A small hydraulic cylinder opens the lid of a ladle carrier. This part is its foot.

Datum: the top front edge of a steel bar, 40 mm deep and 120 high, that runs across the carriage. The cylinder's pin is 16 mm and lies parallel to the bar, 48 mm in front of the edge and 35 above it. Its fork is 21 mm wide inside, and the fork's bottom closes 24 mm above the pin. The cylinder stands almost upright and leans back by up to 6° as it works.

It pushes down on the pin with up to 7.9 kN at every opening. Nothing may project below the bar's top, where other parts pass. The bar can be welded. We need 12 a year.

The pin sits 48 mm out in front of the bar, and there is no room below for a gusset. The part has to be a short cantilever that stands on the bar's top.

I cut it from 20 mm S355 plate, which leaves 0.5 mm each side in the fork. Its foot covers 35 mm of the bar's 40 mm depth. This foot is the weakest section: the load acts 65.5 mm from its middle, so 7,900 × 65.5 / (20 × 35² / 6) = 127 MPa of bending, about 6 more at full lean, plus 11 of direct pressure. That is acceptable in S355, but only with a full-penetration weld.

The outline rises from 20 mm high at the rear to 53 at the pin. The 16.3 mm hole has nearly 10 mm of steel in front and above, and the top clears the fork's bottom by 6 mm with the cylinder upright, and by 4 at full lean, where the lug's rear top corner comes nearest. Pressure in the hole is 7,900 / (16 × 20) = 25 MPa.

The model, in OpenSCAD:

```openscad
// Ram lug, drawn from the side: x forward, y up, its thickness along z.
// The bar's top front edge lies at x = 1262, y = 1270.

$fn = 96;

PIN_D = 16;
BAR_Y = 1222;
BAR_H = 120;
BAR_Z = [720, 1210];
LID_RAM_FOOT = [1310, 1305];

thickness = 20;
eps = 0.01;

function unit(v) = v / norm(v);

// Centre of the arc of radius r that rounds corner p between its neighbours a and b.
function arc_centre(a, p, b, r) =
    let (u = unit(a - p), v = unit(b - p))
    p + r * (u + v) / abs(u.x * v.y - u.y * v.x);

// A convex polygon; a third number rounds that corner.
module outline(corners) {
    n = len(corners);
    points = [for (c = corners) [c.x, c.y]];
    radii = [for (c = corners) len(c) > 2 ? c[2] : 0];
    centres = [for (i = [0 : n - 1])
        arc_centre(points[(i + n - 1) % n], points[i], points[(i + 1) % n], radii[i])];

    hull() {
        polygon(centres);
        for (i = [0 : n - 1])
            if (radii[i] > 0)
                translate(centres[i]) circle(r = radii[i]);
    }
}

module holes(d, points) {
    for (p = points)
        translate([p.x, p.y, -eps]) cylinder(d = d, h = thickness + 2 * eps);
}

y = LID_RAM_FOOT[0];
z = LID_RAM_FOOT[1];
top = BAR_Z[1] + BAR_H / 2;

difference() {
    linear_extrude(height = thickness)
        outline([
            [BAR_Y + 5, top],
            [y + 18, top],
            [y + 18, z + 18, 16],
            [y - 20, z + 18, 10],
            [BAR_Y + 5, top + 20, 5]
        ]);
    holes(PIN_D + 0.3, [LID_RAM_FOOT]);
}
```
